A servo's last gear turns the user's horn with up to 0.85 N·m, 82.5° each way. Heights run from its toothed rim's underside: a 12-tooth, module 0.4 pinion, shifted +0.35, stands 10.0 mm away from –0.1 to 4.0 mm, topped by a 13.3 mm wheel up to 6.0 mm; the bearings are 5 × 11 × 3 mm from –2.0 mm and 6 × 10 × 2.5 mm from 6.6 mm; horns need a 25-tooth, 5.9 mm spline from 10.2 to 14.0 mm and an M3 thread, and a sensor's 1.2 mm flat tang reaches up to 3.1 mm. Fixed ribs, starting 3.9 mm up and 5.3 mm out, must stop it at 90° each way, with faces 1.2 mm past the axis. The case wall is 8.0 mm away, the shop's finest hob is module 0.3, and 30,000 are made yearly.

The 10.0 mm centres and the 12-tooth pinion call for 38 teeth at module 0.4. Shifted –0.35 to match the pinion, the wheel is 15.7 mm across and clears the wall.

The spline's pitch is π × 5.9/25 = 0.74 mm, too fine for the hob. I therefore mould the whole gear in 420 stainless, with teeth, spline, lug and tang slot in one shot, and harden it to 45 HRC. Sintered sizes aren't close enough for bearings, so the 10.99 mm recess and the 5.99 mm journal are ground.

The face is 3.5 mm wide for a tooth load of 0.85/0.0076 = 112 N. A 13.2 mm skirt carries the lower bearing partly inside the wheel, which saves height. The collar above is held to 6.4 mm, because the neighbouring wheel passes 0.15 mm from it.

The lug is 2.4 mm wide, so its flanks meet the ribs squarely at 90°.

The part in build123d (millimetres):

```python
"""Output gear."""

import math
from collections import namedtuple
from build123d import *

BOSS_Z = 31.7
SPLINE_Z = 35.6
DRAFT = 0.5
DECK_Z = 17.8
LEAD_IN = 0.3
LIP_PLAY = 0.03
Gear = namedtuple("Gear", "module teeth shift backlash")
PRESSURE_ANGLE, SHIFT = 20, 0.35
STAGES = [(0.3, 9, 45, 0.06), (0.3, 10, 44, 0.06), (0.3, 11, 43, 0.04), (0.4, 12, 38, 0.03)]
WHEEL_1, WHEEL_2, WHEEL_3, OUTPUT_WHEEL = [Gear(m, z, -SHIFT, thinned) for m, _, z, thinned in STAGES]
FACE_1, FACE_2, FACE_3, OUTPUT_FACE = 1.0, 1.4, 2.0, 3.5
GAP, HUB, BREAK = 0.2, 0.1, 0.1  # small clearances; a pinion's end past its wheel; edges
END_PLAY, WHEEL_GAP = 0.2, 0.5  # wheels that overlap stay 0.3 apart when one floats, for tilt and the mouldings' scatter
BUSH_FLANGE = 0.2
PINION_1_Z = DECK_Z + BUSH_FLANGE
WHEEL_1_Z = PINION_1_Z + HUB
WHEEL_2_Z = WHEEL_1_Z + FACE_1 + WHEEL_GAP
PINION_3_Z = WHEEL_2_Z + FACE_2 + WHEEL_GAP
OUTPUT_Z = PINION_3_Z + HUB
WHEEL_3_Z = OUTPUT_Z + OUTPUT_FACE + WHEEL_GAP
TRAIN_TOP = WHEEL_3_Z + FACE_3 + HUB
SPLINE_TEETH, SPLINE_D, SPLINE_ROOT, SPLINE_CHAMFER = 25, 5.9, 5.3, 0.3
SPLINE_CREST, SPLINE_BASE = 0.16, 0.84  # a tooth's width at tip and root, as shares of the pitch
HORN_THREAD, HORN_PITCH, HORN_DEPTH, HORN_DRILL_DEPTH = 3.0, 0.5, 6.5, 8.0
HORN_SINK, HORN_MOUTH, HORN_MOUTH_DEPTH = 3.9, 3.2, 1.1
Bearing = namedtuple("Bearing", "bore outer width ring")
UPPER_BEARING, LOWER_BEARING = Bearing(6, 10, 2.5, 0.45), Bearing(5, 11, 3, 0.8)  # MR106 and 618/5, 218 and 280 N static
UPPER_BEARING_Z, LOWER_BEARING_Z = TRAIN_TOP + WHEEL_GAP, WHEEL_2_Z
BEARING_RELIEF = 0.2
LOWER_SEAT = LOWER_BEARING.outer - 0.01
JOURNAL = UPPER_BEARING.bore - 0.01  # slides into its bearing as the cover goes on
COLLAR_D = 6.4
SKIRT_D = 13.2
LUG_WIDTH = 2.4
LUG_INNER = 4.4
LUG_OUTER = 6.8
LUG_HIGH = 2.6
TANG, TANG_SLOT_LENGTH, TANG_SLOT_DEPTH = 1.2, 3.2, 2.2  # a push fit on the plastic tang, so that the feedback has no play
UP = (0, 0, 1)


def polar(radius, angle):
    return radius * math.cos(angle), radius * math.sin(angle)


def level(z):
    return Plane.XY.offset(z)


def half_section(*points):
    """A turned piece's section from (radius, z) points, ready to revolve about Z."""
    with BuildSketch(Plane.XZ) as section:
        Polygon(*points, align=None)
    return section.sketch


def pitch_radius(gear):
    return gear.module * gear.teeth / 2


def tip_radius(gear):
    return pitch_radius(gear) + gear.module * (1 + gear.shift)


def root_radius(gear):
    return tip_radius(gear) - 2.25 * gear.module


def base_radius(gear):
    return pitch_radius(gear) * math.cos(math.radians(PRESSURE_ANGLE))


def half_tooth(gear, radius):
    """Half the angle that a tooth takes at this radius."""
    pressure, here = math.radians(PRESSURE_ANGLE), math.acos(min(base_radius(gear) / radius, 1))
    thick = math.pi / 2 + 2 * gear.shift * math.tan(pressure) - gear.backlash / gear.module
    return thick / gear.teeth + (math.tan(pressure) - pressure) - (math.tan(here) - here)


def tooth_gaps(gear):
    """The gaps between the moulded teeth, leaving a tooth on +x."""
    low, high = max(base_radius(gear), root_radius(gear) + gear.module / 4), tip_radius(gear) + gear.module / 10
    flank = [polar(r, math.pi / gear.teeth - half_tooth(gear, r)) for r in (low, (low + high) / 2, high)]
    other = [(x, -y) for x, y in flank]
    with BuildSketch() as gap:
        with BuildLine():
            ThreePointArc(*flank)
            ThreePointArc(*other)
            ThreePointArc(flank[0], (root_radius(gear), 0), other[0])
            Polyline(flank[-1], (high + gear.module, 0), other[-1])
        make_face()
    with BuildSketch() as gaps:
        with PolarLocations(0, gear.teeth, 180 / gear.teeth):
            add(gap.sketch)
    return gaps.sketch


def spline_grooves():
    """The ring that the 25 V-shaped grooves take off the shaft's end."""
    step = 2 * math.pi / SPLINE_TEETH
    flank = [(SPLINE_ROOT / 2, SPLINE_BASE / 2), (SPLINE_D / 2 + LIP_PLAY, SPLINE_CREST / 2)]
    tooth = [(r, -share) for r, share in flank] + flank[::-1]
    with BuildSketch() as ring:
        Circle(SPLINE_D)
        Polygon(*[polar(r, (k + share) * step) for k in range(SPLINE_TEETH) for r, share in tooth], align=None, mode=Mode.SUBTRACT)
    return ring.sketch


COLLAR_TOP, SPLINE_FOOT, OUTPUT_LENGTH = UPPER_BEARING_Z - END_PLAY - OUTPUT_Z, BOSS_Z - OUTPUT_Z + HUB, SPLINE_Z - OUTPUT_Z
SKIRT_END = LOWER_BEARING_Z - OUTPUT_Z
RECESS_SHOULDER = SKIRT_END + LOWER_BEARING.width
RECESS_RELIEF_D, RECESS_TOP = LOWER_BEARING.outer - 2 * LOWER_BEARING.ring, RECESS_SHOULDER + BEARING_RELIEF


def output_moulding(stock=0.0):
    """The output gear without its screw hole, and with this much left a side on its two bearing seats."""
    recess, relief, tip, journal, spline = LOWER_SEAT / 2, RECESS_RELIEF_D / 2, tip_radius(OUTPUT_WHEEL), JOURNAL / 2 + stock, SPLINE_D / 2
    with BuildPart() as gear:
        revolve(half_section(
            (0, RECESS_TOP), (relief, RECESS_TOP), (relief, RECESS_SHOULDER), (recess - stock, RECESS_SHOULDER),
            (recess - stock, SKIRT_END + LEAD_IN + stock), (recess + LEAD_IN, SKIRT_END), (SKIRT_D / 2 - BREAK, SKIRT_END), (SKIRT_D / 2, 0),
            (tip, 0), (tip, OUTPUT_FACE - BREAK), (tip - BREAK, OUTPUT_FACE),
            (COLLAR_D / 2, OUTPUT_FACE), (COLLAR_D / 2, COLLAR_TOP), (journal, COLLAR_TOP),
            (journal, SPLINE_FOOT - LEAD_IN), (spline, SPLINE_FOOT), (spline, OUTPUT_LENGTH - SPLINE_CHAMFER),
            (SPLINE_ROOT / 2 - BREAK, OUTPUT_LENGTH), (0, OUTPUT_LENGTH)), Axis.Z)
        extrude(tooth_gaps(OUTPUT_WHEEL), OUTPUT_FACE, dir=UP, mode=Mode.SUBTRACT)
        with BuildSketch(level(SPLINE_FOOT)):
            add(spline_grooves())
        extrude(amount=OUTPUT_LENGTH - SPLINE_FOOT, mode=Mode.SUBTRACT)
        with Locations((0, 0, OUTPUT_LENGTH)):
            CounterSinkHole(HORN_MOUTH / 2, HORN_SINK / 2, HORN_MOUTH_DEPTH, 90)

        # Stop lug, and the slot for the sensor's tang
        with BuildSketch(level(OUTPUT_FACE)):
            with Locations((-(LUG_INNER + LUG_OUTER) / 2, 0)):
                RectangleRounded(LUG_OUTER - LUG_INNER, LUG_WIDTH, GAP)
        extrude(amount=LUG_HIGH, taper=DRAFT)
        with BuildSketch(level(RECESS_TOP)):
            RectangleRounded(TANG, TANG_SLOT_LENGTH, BREAK)
        extrude(amount=TANG_SLOT_DEPTH, mode=Mode.SUBTRACT)
    return gear.part


# Moulded in stainless steel with its teeth and spline, since the shop has no hob so fine
with BuildPart() as gear:
    add(output_moulding())
    with Locations((0, 0, OUTPUT_LENGTH)):
        Hole(HORN_THREAD / 2, HORN_DEPTH)
        Hole((HORN_THREAD - HORN_PITCH) / 2, HORN_DRILL_DEPTH)

result = gear.part
```
